Gripping jaw of a sprung rope cleat; it works against its mirror image.

- Datum: pivot axis. The rope's centreline passes 19 mm to one side.
- Rope up to 10 mm, pulling back with 500 N shared by two cams. It is pressed in from above, and must free when pulled forward and lifted.
- The post is 10.4 mm across at 10.5 mm above the seat and tapers 1.5 degrees a side. Two rows of 3 mm acetal balls run on it, centred 12.0 and 24.2 mm high, with 0.1 mm of play on each side of a ball.
- Room in height: 10.5 to 29 mm. Round the post, a cap 15 mm across comes down to 25.9 mm and keeps the upper balls in.
- The closing spring is under the base. Its leg acts 6.9 mm above the seat, through a 4 mm wide slot on a 12 mm radius, whose end stops the cam 45 degrees from shut. With the cam shut, the leg must meet it 100 degrees round from straight ahead, on the rope's side.
- Salt water and grit, no oil.
- Yearly need: 2,000.

The jaw must move toward the rope as the rope drags it back. I use an arc of 20 mm radius centred 8.2 mm ahead of the pivot. On 10 mm rope it touches 5.7 mm ahead and 14 mm across, a 22 degree grip angle. Eight upright grooves, 0.8 mm deep, give the bite. Fully open, two cams leave 11 mm.

Jaw, grooves and spring peg all draw in one direction, so the cam is die cast in A360 and hard anodised. A360 holds at most 0.6% copper. The commoner A380 fills a die a little more easily, but it is wrong for salt water: its 3 to 4% copper weakens the coat and lets the metal pit wherever grit wears through. Grit can still wear through the coat on A360, but the bare metal then pits far less. The cam is 17 mm high. The top 5 mm of the jaw leans back 35 degrees, so a rope pressed down rolls the cams apart. The thick nose is cored from below to even out the walls.

Between the ball races the bore clears the post by 0.22 mm. Under heavy load it settles on the post once the balls have given 0.02 mm, which saves them from being flattened. The 3 mm peg reaches 5.6 mm down to the spring, with a 0.6 mm fillet at its root.

The model, in FreeCAD:

```python
"""Front cam, die cast in A360 and hard anodised. z = 0 is the cam's underside."""

import FreeCAD as App
import Part
from FreeCAD import Vector
from math import asin, atan2, cos, degrees, hypot, radians, sin, sqrt, tan

PLAY = 0.1
CLEAT_HALF = 19
CAST_DRAFT = 3
BASE_TOP = 10.5
CAM_FLOOR = 11.3
CAM_HEIGHT = 17
CAM_HUB, CAM_FRONT, CAM_TAPER, JAW_DRAFT = 11.8, 12.7, 4, 1.5
LEAD_IN, LEAD_IN_ANGLE, LEAD_IN_R = 3.7, 35, 24  # the jaws roll back at the top, so that a rope pulled down parts them
CAM_FACE_R, CAM_FACE_X = 20, 8.2  # toothed arc
CAM_TEETH, CAM_PITCH, CAM_TOOTH = 8, 6.5, 0.9
CAM_POST_R = 5.2
POST_DRAFT = 1.5
CAM_BALL = 3
CAM_ROWS = (BASE_TOP + 1.5, 24.2)
CAM_LAND = (CAM_ROWS[0] + CAM_BALL / 2 + 0.02 - CAM_FLOOR, CAM_ROWS[1] - CAM_BALL / 2 - PLAY - CAM_FLOOR)
PEG_D, PEG_R, PEG_ANGLE, PEG_LENGTH, PEG_ROOT = 3, 12, 100, 5.6, 0.6


def polar(r, angle, centre=(0, 0)):
    return centre[0] + r * cos(radians(angle)), centre[1] + r * sin(radians(angle))


def tangent(point, r, side):
    """Where a line from the point touches the circle of radius r about the origin."""
    return polar(r, degrees(atan2(point[1], point[0])) + side * (90 - degrees(asin(r / hypot(*point)))))


def rounded(corners):
    """A closed wire through (x, y, corner radius)."""
    points = [Vector(x, y, 0) for x, y, r in corners]
    bends = []
    for i, (x, y, r) in enumerate(corners):
        point = points[i]
        if r:
            back = (points[i - 1] - point).normalize()
            ahead = (points[(i + 1) % len(points)] - point).normalize()
            half = back.getAngle(ahead) / 2
            middle = point + (back + ahead).normalize() * (r / sin(half) - r)
            bends.append((point + back * (r / tan(half)), middle, point + ahead * (r / tan(half))))
        else:
            bends.append((point,))
    edges = []
    for bend, following in zip(bends, bends[1:] + bends[:1]):
        if len(bend) == 3:
            edges.append(Part.Arc(*bend).toShape())
        edges.append(Part.LineSegment(bend[-1], following[0]).toShape())
    return Part.Wire(edges)


def post_radius(z):
    return CAM_POST_R - (z - BASE_TOP) * tan(radians(POST_DRAFT))


def ball_circle(z):
    return post_radius(z) + CAM_BALL / 2 + PLAY


CAM_CENTRE = (CAM_FACE_X, CLEAT_HALF - CAM_FACE_R)


def jaw_corner(corner, towards, jaw, r):
    """Three points of the arc of radius r that rounds a corner, from the jaw's arc to the line towards a point."""
    centre, corner = Vector(*CAM_CENTRE), Vector(*corner)
    along = (Vector(*towards) - corner).normalize()
    inward = centre - corner
    inward = (inward - along * inward.dot(along)).normalize()
    start = corner + inward * r - centre
    run = -start.dot(along) - sqrt(start.dot(along) ** 2 - start.dot(start) + (jaw - r) ** 2)
    offset = start + along * run
    middle = centre + offset
    outward = offset.normalize()
    return centre + outward * jaw, middle + (outward - inward).normalize() * r, middle - inward * r


def cam_outline(z):
    """Round hub, smooth front, and the eccentric arc that grips, at height z; the rope runs along +x at y = CLEAT_HALF."""
    front, hub = (size - z * tan(radians(CAM_TAPER)) for size in (CAM_FRONT, CAM_HUB))
    jaw = CAM_FACE_R - z * tan(radians(JAW_DRAFT))
    nose, heel = (front, CAM_CENTRE[1] + sqrt(jaw ** 2 - (front - CAM_FACE_X) ** 2)), polar(jaw, 143, CAM_CENTRE)
    shift = CAM_FRONT - CAM_HUB
    touch = tangent((heel[0] - shift, heel[1]), hub, 1)
    leave = (touch[0] + shift, touch[1])
    nose_arc = jaw_corner(nose, (front, 0), jaw, 2.4)
    heel_arc = jaw_corner(heel, leave, jaw, 6)
    outline = Part.Wire([curve.toShape() for curve in (
        Part.Arc(nose_arc[0], Vector(*polar(jaw, 120, CAM_CENTRE)), heel_arc[0]),
        Part.Arc(*heel_arc),
        Part.LineSegment(heel_arc[2], Vector(*leave)),
        Part.Arc(Vector(*leave), Vector(shift, -hub, 0), Vector(front, 0, 0)),
        Part.LineSegment(Vector(front, 0, 0), nose_arc[2]),
        Part.Arc(nose_arc[2], nose_arc[1], nose_arc[0]),
    )])
    return outline.translated(Vector(0, 0, z))


lean, land = tan(radians(CAST_DRAFT)), CAM_LAND
low, high = (ball_circle(z) + CAM_BALL / 2 + PLAY for z in CAM_ROWS)
bore = [post_radius(CAM_FLOOR + z) + 2 * PLAY + 0.02 for z in land]  # bears on the post before a heavy load can flatten the balls
levels = [cam_outline(z) for z in (0, CAM_HEIGHT)]

cam = Part.makeLoft(levels, True, True)
cam = cam.common(Part.makeCone(
    LEAD_IN_R + CAM_HEIGHT * tan(radians(LEAD_IN_ANGLE)), LEAD_IN_R, CAM_HEIGHT,
    Vector(CAM_FACE_X, CLEAT_HALF - LEAD_IN - LEAD_IN_R, 0)))
cam = cam.makeFillet(0.8, [e for e in cam.Edges if e.CenterOfMass.z > CAM_HEIGHT - 0.001])

tooth = rounded([(0, 0, 0.2), (2, -2, 0), (2, 2, 0)])
for k in range(CAM_TEETH):
    groove = [
        tooth.translated(Vector(CAM_FACE_R - z * tan(radians(JAW_DRAFT)) - CAM_TOOTH, 0, 0))
        .rotated(Vector(0, 0, 0), Vector(0, 0, 1), 89 + k * CAM_PITCH)
        .translated(Vector(*CAM_CENTRE, z))
        for z in (-1, CAM_HEIGHT + 1)
    ]
    cam = cam.cut(Part.makeLoft(groove, True))

# two races and the bore between them
races = rounded([(0, 0, 0), (low + 0.04, 0, 0), (low - land[0] * lean + 0.04, land[0], 0.8), (bore[0], land[0], 0), (bore[1], land[1], 0),
                 (high - 0.08, land[1], 0.8), (high - 0.08 + (CAM_HEIGHT - land[1]) * lean, CAM_HEIGHT, 0), (0, CAM_HEIGHT, 0)])
races = races.rotated(Vector(0, 0, 0), Vector(1, 0, 0), 90)
cam = cam.cut(Part.Face(races).revolve(Vector(0, 0, 0), Vector(0, 0, 1), 360))

# cored nose
cam = cam.cut(Part.makeCone(
    3.4, 3.4 - (CAM_HEIGHT - 3) * lean, CAM_HEIGHT - 3, Vector(6.4, 11.8, 0)))

peg = polar(PEG_R, PEG_ANGLE)
step = (CAM_FLOOR - BASE_TOP) * tan(radians(POST_DRAFT))
cam = cam.fuse(Part.makeCone(
    PEG_D / 2 + step - PEG_LENGTH * tan(radians(POST_DRAFT)), PEG_D / 2 + step, PEG_LENGTH,
    Vector(*peg, -PEG_LENGTH)))
root = min(cam.Edges, key=lambda e: (e.CenterOfMass - Vector(*peg, 0)).Length)
cam = cam.makeFillet(PEG_ROOT, [root])

result = cam
Part.show(result)
```
